Dust, rain and a swinging hand chain must be kept off a hoist's ratchet and pawls, which stand on a shield-shaped plate 176 by 179 mm and reach 61 mm from the shaft's axis and 21.7 mm from the plate. A 64 mm flange on the shaft turns between 20.7 and 27.5 mm from the plate and has to pass through, and a 126 mm hand wheel begins at 30 mm. Three 9.9 mm stay bolts, at (±72, 46) and (0, -80) from the axis, carry 14 mm spacer tubes that clamp the cover from both sides, the inner ones 24.5 mm long; a second hood later slides over it, its inner wall 1.5 mm inside the plate's outline. We make 3,000 hoists a year, with one cover each.

It carries nothing but the clamping at its three bolts, so thin sheet will do: 1.5 mm DC01, drawn as a shallow pan, pierced and powder-coated.

The pan is 26 mm high. That leaves 2.8 mm inside above the pawl pins and 4 mm outside below the hand wheel. A 68 mm hole lets the 64 mm flange turn with 2 mm all round, which keeps the opening toward the brake small.

The outline lies 2.5 mm inside the plate's, so the second hood slides over with 1 mm to spare. The two then overlap along the top and shed water past the brake.

The rim stops 0.8 mm short of the plate. The spacers set the height, and an uneven drawn rim can't lift the cover off them. The bolt holes are 10.7 mm, loose on the 9.9 mm bolts, because nothing here needs exact placing. Walls lean 1.5 degrees and the top edge has a 4.5 mm radius, both for drawing.

The part in build123d (millimetres):

```python
"""Brake cover."""

from build123d import *

SHIELD = [(0, -98, 22), (86, -47, 92), (88, 60, 15), (0, 89, 80)]  # corners with their radii; the left half is alike
STAYS = [(-72, 46), (72, 46), (0, -80)]
STAY_D = 10
ROUGH_PLAY = 0.7
COVER_T, COVER_DRAFT, RIM_GAP = 1.5, 1.5, 0.8
BRAKE_COVER_H, BRAKE_COVER_INSET, BRAKE_COVER_HOLE = 26, 2.5, 68


def rounded(corners):
    """An outline from (x, y, radius) corners."""
    with BuildSketch() as outline:
        Polygon(*[c[:2] for c in corners], align=None)
        for x, y, radius in corners:
            if radius:
                fillet(outline.vertices().sort_by_distance((x, y, 0))[0], radius)
    return outline.sketch


def mirrored(half):
    return half + [(-x, y, radius) for x, y, radius in half[::-1] if x]


def shield(inset=0):
    with BuildSketch() as outline:
        add(rounded(mirrored(SHIELD)))
        if inset:
            offset(amount=-inset)
    return outline.sketch


def pan(inset, height, wall):
    """A drawn shield-shaped form: its outside, or what lies a wall's thickness inside."""
    with BuildPart() as form:
        extrude(shield(inset + wall), height - wall, taper=COVER_DRAFT)
        fillet(form.edges().group_by(Axis.Z)[-1], 3 * COVER_T - wall)
    return form.part


with BuildPart() as cover:
    add(pan(BRAKE_COVER_INSET, BRAKE_COVER_H, 0))
    add(pan(BRAKE_COVER_INSET, BRAKE_COVER_H, COVER_T), mode=Mode.SUBTRACT)
    split(bisect_by=Plane.XY.offset(RIM_GAP))
    Hole(BRAKE_COVER_HOLE / 2)
    with Locations(STAYS):
        Hole((STAY_D + ROUGH_PLAY) / 2)

result = cover.part
```
